Roof for a disinfection robot. Datum: the body's centre, at the top edge of its side covers; y points rearward.

The covers' outline is 496 × 482 mm with bowed sides and 110 mm corners. A moving chimney, 150 mm square with 40 mm corners, comes through at y 57. Four supports with M5 threads lie under the roof at x ±93, y −5 and 119, their faces 63 mm up.

On top, ahead of the chimney, stands a screen unit with M4 threads at x ±60, y −140 and −98, and a cable at y −115 that needs 22 mm. Someone may push its upper edge, 114 mm above its foot, with 50 N. An emergency stop button for a 22 mm panel hole belongs at y 200, within easy reach from behind but inside the outline.

Disinfectant mist settles here and must run off outward. 200 a year.

Mist has to run off, so the roof is a low hip: a flat middle of about 296 × 312 mm, 66 mm up, which must be wiped, and slopes to all sides. The lower edge stands 2 mm outside the covers, so drips fall clear of the joint, with a 0.6 mm gap above them.

I vacuum-form it from ABS, nominally 3 mm, in a hollow tool, which shapes the visible outside, and paint it silver. The supports bear on the inside, though, and forming thins the flat: each tenth it loses lowers the roof by a tenth, and 0.6 mm would close the gap over the covers. So the lower edge must be trimmed 62.4 mm below the flat's underside, not measured from its top. A mould for injection would be too dear at 200 a year.

The screen stands on the flat. A 50 N push at 114 mm gives 5.7 N·m; over screws 42 mm apart, two abreast, that is 68 N each.

The chimney's opening is 154 mm square, 2 mm clear all round, so that the formed part never touches it. The stop button sits on the rear slope, which leans at 34° and turns it toward a person behind the robot, while the button stays inside the outline.

CAD program (build123d, mm):

```python
"""Top deck. z = 0 is the floor; the brief's datum lies at z = 1100."""

import math
from functools import cache
from build123d import *

WALL = 3
BODY = (248, 241, 1500, 110)
ROOF = (150, 158, 1500, 55)
BODY_TOP = 1100
EAVES_Z = 1109
ROOF_Z = 1166
EAVES = 2
EDGE_GAP = 0.6
STOP_Y = 200
STOP_HOLE = 22.5
POD_SCREWS = (60, (-140, -98))
POD_HOLE_Y = -115
CABLE_HOLE = 22
MAST_Y = 57
MAST_W = 150
MAST_R = 40
MAST_PLAY = 2
RING_SCREWS = (93, 62)
UP = (0, 0, 1)
RIGHT = (1, 0, 0)
CLEAR = {3: 3.4, 4: 4.5, 5: 5.5, 6: 6.6, 8: 9, 12: 12.5}
HANGING = (Align.CENTER, Align.CENTER, Align.MAX)


def pair(v):
    return v, -v


def quad(x, y, about=(0, 0)):
    return [(about[0] + a, about[1] + b) for a in pair(x) for b in pair(y)]


def at(point, way=UP):
    """A place whose z points along way; on an upright face its y points up."""
    return Plane(point, Vector(UP).cross(Vector(way)) if abs(Vector(way).Z) < 0.5 else RIGHT, way).location


def level(points, z, way=UP):
    return [at((x, y, z), way) for x, y in points]


def sink(places, d, depth):
    """Round holes in the part at hand, against each place's z."""
    with Locations(*places):
        Cylinder(d / 2, depth, align=HANGING, mode=Mode.SUBTRACT)


def corner(plan):
    """The centre of a plan's corner arc."""
    half_x, half_y, bow, r = plan
    a, b = Vector(half_x - bow, 0), Vector(0, half_y - bow)
    return (a + b) / 2 + Vector(UP).cross(b - a).normalized() * math.sqrt((bow - r) ** 2 - (b - a).length ** 2 / 4)


def bowed(plan, z=0, inset=0):
    """The face of a plan at height z: four bowed sides and four round corners."""
    half_x, half_y, bow, r = plan
    c = corner(plan)
    to_side, to_end = (c - Vector(half_x - bow, 0)).normalized(), (c - Vector(0, half_y - bow)).normalized()
    side, mid, end = (c + way * (r - inset) for way in (to_side, (to_side + to_end).normalized(), to_end))
    flip = lambda p, sx, sy: (sx * p.X, sy * p.Y)
    with BuildSketch(Plane.XY.offset(z)) as face:
        with BuildLine():
            for s in (1, -1):
                ThreePointArc(flip(side, s, -s), (s * (half_x - inset), 0), flip(side, s, s))
                ThreePointArc(flip(side, s, s), flip(mid, s, s), flip(end, s, s))
                ThreePointArc(flip(end, s, s), (0, s * (half_y - inset)), flip(end, -s, s))
                ThreePointArc(flip(end, -s, s), flip(mid, -s, s), flip(side, -s, s))
        make_face()
    return face.sketch


def flat_edges(part, low, high):
    """The level edges of a part between two heights."""
    return [e for e in part.edges() if e.bounding_box().size.Z < 0.1 and low < e.center().Z < high]


POD_HOLES = [(x, y) for x in pair(POD_SCREWS[0]) for y in POD_SCREWS[1]]
RING_HOLES = quad(*RING_SCREWS, (0, MAST_Y))
REAR_SLOPE = math.atan2(ROOF_Z - EAVES_Z, BODY[1] + EAVES - 0.5 - ROOF[1])
STOP_BUTTON = at((0, STOP_Y, ROOF_Z - (STOP_Y - ROOF[1]) * math.tan(REAR_SLOPE)), (0, math.sin(REAR_SLOPE), math.cos(REAR_SLOPE)))


@cache
def roof_form(inset):
    slope = math.atan2(ROOF_Z - EAVES_Z, BODY[0] - ROOF[0])
    rows = [(BODY, BODY_TOP - 20, inset - EAVES - 1), (BODY, EAVES_Z - inset * math.tan(math.pi / 4 - slope / 2), inset - EAVES + 0.5), (ROOF, ROOF_Z - inset, inset * math.tan(slope / 2))]
    with BuildPart() as form:
        loft([bowed(*row) for row in rows], ruled=True)
        fillet(flat_edges(form, BODY_TOP, ROOF_Z + 1), 7 - inset)
    return form.part


def mast_outline(play=0.0):
    with BuildSketch() as outline:
        with Locations((0, MAST_Y)):
            RectangleRounded(MAST_W + 2 * play, MAST_W + 2 * play, MAST_R + play)
    return outline.sketch


with BuildPart() as deck:
    add(roof_form(0))
    add(roof_form(WALL), mode=Mode.SUBTRACT)
    split(bisect_by=Plane.XY.offset(BODY_TOP + EDGE_GAP))
    extrude(mast_outline(MAST_PLAY), ROOF_Z + 1, mode=Mode.SUBTRACT)
    for points, d in ((RING_HOLES, CLEAR[5]), (POD_HOLES, CLEAR[4]), ([(0, POD_HOLE_Y)], CABLE_HOLE)):
        sink(level(points, ROOF_Z + 1), d, WALL + 2)
    sink([STOP_BUTTON * Pos(0, 0, 1)], STOP_HOLE, WALL + 3)  # 22 mm panel hole

result = deck.part
```
